One base serves all seven drawers of a switchboard. Positions are from the section's left and the frame's front; the drawer's rear wall starts at 404 mm.

**Guides:** two channels facing each other, from 5 to 425 mm deep, with webs at 30.5 and 575.5 mm, 20 mm between their legs and bends of 2 mm inside radius. Drawn out 321 mm, a drawer of some 25 kg (estimated, centred at mid-depth) hangs in them.

**Lock:** a 14 mm bolt drops through the base at (245, 90) into the shelf. It resists a 200 N pull.

**Shutter:** a 3 mm plate, front face 426.5 mm deep. The base must push its edge from 367 to 332 mm against an 11 N spring as the drawer goes in. On the way out it may not start to close before the contact hoods, which reach 466 mm, are clear of it.

**Earth blade:** 5 mm thick, it stands on the base at 373 mm and runs back to 525 mm.

1,400 a year.

The base is runner, bolt guide and shutter cam in one blank, laser-cut and folded from 1.5 mm galvanised DX51D.

Its sides turn up into lips 18 mm high, which run in the guides 2 mm below the upper legs and 0.5 mm from the webs. Lips 19 mm high would stand with their square top edges in the guides' upper bends, which would leave them only 0.3 mm to rise and 0.2 mm to each side, and a folded width of 544 mm easily strays by more. At 18 mm they have the full 0.5 mm at each side, and 1.3 mm to rise. Drawn out 321 mm, only 78 mm of the base is still in the guides. The lips then let the drawer tip by 1.3 / 78, or 1°, and hold it there by pushing up with 25 × 9.81 × 134 / 78 = 420 N, 210 N each.

A tongue 46 mm wide runs back to 530 mm, under the earth blade. Its tip enters 2 mm beside the closed shutter's edge, and a slope of 37 mm over 56 mm pushes the shutter open, with 11 × 37 / 56 = 7 N plus friction. The slope ends at 474 mm. On the way out the shutter therefore stays open for 47.5 mm, while the hoods are clear after 39.5 mm.

The bolt's hole is 14.3 mm. A 200 N pull bears on it with 200 / (14 × 1.5) = 10 N/mm².

CAD program (FreeCAD, mm):

```python
"""Drawer base. Seen from below. Its lips run in the guides, and the wedge at its rear opens the shutter."""

import FreeCAD as App
import Part
from FreeCAD import Vector

SHEET, THIN = 2, 1.5
FACE_Y = -22
SEAM = 4
DOOR_EDGE, COLUMN_SEAM = 10, 598
UNIT_W = COLUMN_SEAM - SEAM / 2 - DOOR_EDGE
UNIT_X = DOOR_EDGE + UNIT_W / 2
SHAFT_X = 245
BASE_W = 544
BASE_LIP = 18  # keeps the lips' square edges out of the guides' upper bends
TRAY_Y, BACK_Y = FACE_Y + SHEET, 404
BASE_L = BACK_Y - TRAY_Y - 3
SHUTTER_TRAVEL = 35
WEDGE_X, WEDGE_YS, WEDGE_W, WEDGE_R = 332, (474, 530), 46, 5
BOLT_Y = 90
BOLT_D = 14


def rounded_block(inset, radius):
    """A block as long as the base, inset at its sides and top, with its long top edges rounded."""
    corner = Vector(UNIT_X - BASE_W / 2 + inset, -BACK_Y, -BASE_LIP)
    block = Part.makeBox(BASE_W - 2 * inset, BASE_L, BASE_LIP - inset, corner)
    edges = [e for e in block.Edges
             if abs(e.CenterOfMass.z + inset) < 0.01 and abs(e.Length - BASE_L) < 0.01]
    return block.makeFillet(radius, edges)


(root, tip), right = WEDGE_YS, WEDGE_X + WEDGE_W
pan = rounded_block(0, 2 * THIN).cut(rounded_block(THIN, THIN))

points = [
    Vector(WEDGE_X, -BACK_Y, 0),
    Vector(WEDGE_X, -root, 0),
    Vector(WEDGE_X + SHUTTER_TRAVEL + 2, -tip, 0),
    Vector(right, -tip, 0),
    Vector(right, -BACK_Y, 0),
]
wedge = Part.Face(Part.makePolygon(points + points[:1])).extrude(Vector(0, 0, -THIN))
tip_edges = [e for e in wedge.Edges
             if abs(e.CenterOfMass.y + tip) < 0.01 and abs(e.Length - THIN) < 0.01]
wedge = wedge.makeFillet(WEDGE_R, tip_edges)

hole = Part.makeCylinder((BOLT_D + 0.3) / 2, THIN + 2, Vector(SHAFT_X, -BOLT_Y, -THIN - 1))

result = pan.fuse(wedge).removeSplitter().cut(hole)
Part.show(result)
```
